When a wafer rotor turns slowly with its cassette's open side down, 25 silicon wafers of 27.6 g slide out by a millimetre or so and land on a steel rod, which needs a cover that neither scratches them nor leaves metal or particles. The rod is 12 mm thick and free for 147 mm between a plate and a removable lug; its surface lies 2.3 mm from the edges of the seated wafers, and at least 1 mm must stay open so that they can be loaded. The cover runs at up to 2,800 rpm, 80.8 mm from the rotor's axis, in pure water and warm nitrogen at up to 80 °C, has to be replaceable when worn, and is needed 200 times a year.

The wafers rest on this cover by their edges, each with 0.0276 × 9.81 = 0.27 N, so softness and purity matter more than strength. PTFE has both and stands the water and the heat.

A plain tube is enough, sawn from stock. It is 14 mm outside and 12.2 mm inside, so it slides over the rod by hand, and its 0.9 mm wall leaves 1.3 mm to the wafers. I keep the tube closed: it has no slit that could open at speed or catch a wafer's edge.

The length is 145 mm, 2 mm less than the free rod. PTFE changes its crystal form near 20 °C, and between 20 and 25 °C alone it outgrows the steel by about 0.0039 of its length. Up to 80 °C this makes 145 × (0.0039 + 0.000104 × 55) = 1.4 mm, which leaves 0.6 mm of the room when hot. With only 1 mm of room, a tube cut to 146 mm at 20 °C would end up 0.4 mm too long and jam between plate and lug. Plate and lug hold the tube endways, and it needs no fixing of its own. With the lug off, a worn tube slides out to the front.

CAD program (build123d, mm):

```python
"""Rod sleeve. A closed tube, captive on the wafer rod between plate and lug, with 2 mm of room endways"""

from build123d import *

ROTOR_T = 6
ROTOR_FRONT = 62
ROTOR_BACK = 221
CAGE_START = ROTOR_FRONT + ROTOR_T
CAGE_L = ROTOR_BACK - CAGE_START
SLEEVE_D = 14
SLEEVE_BORE = 12.2
SLEEVE_GAP = 1  # at each end: up to 80 C the tube outgrows the rod by 1.4
SLEEVE_L = CAGE_L - ROTOR_T - 2 * SLEEVE_GAP
ABOVE = (Align.CENTER, Align.CENTER, Align.MIN)
outer = SLEEVE_D
inner = SLEEVE_BORE
length = SLEEVE_L

with BuildPart() as part:
    Cylinder(outer / 2, length, align=ABOVE)
    Hole(inner / 2)

result = part.part
```
